Between the lower blade rows of a one-piece pump rotor we need stationary vanes that pass gas downward. The rotor can't be taken apart, so each vane disc must go in from the sides.

Heights are from the disc's seat. The blade row below ends at -1.2 mm and the row above begins at 4.3 mm. Between them the rotor's hub is 84 mm across; the blades reach 130 mm. They lean 20 degrees from the disc plane at their tips, upper edge leading, at 54,000 rpm. Keep at least 1 mm from anything that turns. The outer edge is pinched between rings with a 131.6 mm bore, inside a register of 135.8 mm.

Only gas loads it, worst when the pump is vented. It works in high vacuum with clean gas. Each pump takes two discs of this sort, four pieces, so 12,000 pieces a year.

Getting past the rotor settles the outline: half a disc, 135.4 mm across with an 87 mm bore. An 86 mm bore would leave 1 mm to the hub while the disc is centred, but the register lets it shift 0.2 mm to any side, so the gap could fall to 0.8 mm, 0.2 mm too little. The 87 mm bore leaves 1.3 mm at worst with the rotor at rest, and 0.3 mm of it is there for the hub to grow with speed and heat. At 12,000 pieces a year a progressive die pays, so vanes and rims come from one 0.5 mm sheet of 5052-H32, which bends without cracking at an inside radius of one thickness.

Each half has 20 vanes. A vane is cut free on three sides and bent up from a spoke 1.6 mm wide that joins the inner and outer rims. The slits are 0.8 mm, wider than the sheet, so the punches survive.

The vanes lean against the blades at 20 degrees. Their tips then stand 3.1 mm above the seat and clear the upper row by 1.2 mm. At 25 degrees they would stand 3.7 mm high and leave only 0.6 mm. The outer rim is 2.7 mm wide, and the rings grip 1.9 mm of it.

The model, in CadQuery:

```python
"""Fine stator half. Each vane is cut free on three sides and bent up from a spoke between the rims."""

import cadquery as cq
from math import cos, radians, sin, tan

SHEET, BEND_K, SLIT, SPOKE, RIM_W, DISC_R, VANE_R = 0.5, 0.38, 0.8, 1.6, 3, 67.7, 65
FINE = (43.5, 20, 20)  # bore radius, vanes a half, vane angle


def bend_allowance(disc):
    return radians(disc[2]) * (1 + BEND_K) * SHEET


def stator_window(disc, ends=0, side=0):
    """The opening between the spoke along x and the next one; drawn in by a slit, it is the vane's flat."""
    r, vanes, _ = disc
    half = radians(90 / vanes)
    near, far = r + RIM_W + ends, VANE_R - ends
    corners = [(u, s * (u * tan(half) - (SPOKE / 2 + gap) / cos(half))) for u, s, gap in ((near, -1, 0), (far, -1, 0), (far, 1, side), (near, 1, side))]
    return [(u * cos(half) - v * sin(half), u * sin(half) + v * cos(half)) for u, v in corners]


disc = FINE

r, vanes, angle = disc
flat, allowance = stator_window(disc, SLIT, SLIT), bend_allowance(disc)
hinge = (0, SPOKE / 2, 2 * SHEET), (1, SPOKE / 2, 2 * SHEET)

bend = (
    cq.Workplane("XZ", origin=(0, SPOKE / 2, 0))
    .moveTo(flat[0][0], 0)
    .rect(flat[1][0] - flat[0][0], SHEET, centered=False)
    .revolve(angle, (0, 2 * SHEET), (1, 2 * SHEET))
)
vane = (
    cq.Workplane("XY")
    .polyline(flat[:2] + [(x, y - allowance) for x, y in flat[2:]])
    .close()
    .extrude(SHEET)
    .rotate(*hinge, angle)
    .union(bend)
)

part = (
    cq.Workplane("XY")
    .moveTo(r, 0)
    .lineTo(DISC_R, 0)
    .threePointArc((0, DISC_R), (-DISC_R, 0))
    .lineTo(-r, 0)
    .threePointArc((0, r), (r, 0))
    .close()
    .extrude(SHEET)
)
window = cq.Workplane("XY").polyline(stator_window(disc)).close().extrude(SHEET)
for i in range(vanes):
    turn = (0, 0, 0), (0, 0, 1), i * 180 / vanes
    part = part.cut(window.rotate(*turn)).union(vane.rotate(*turn))

result = part
```
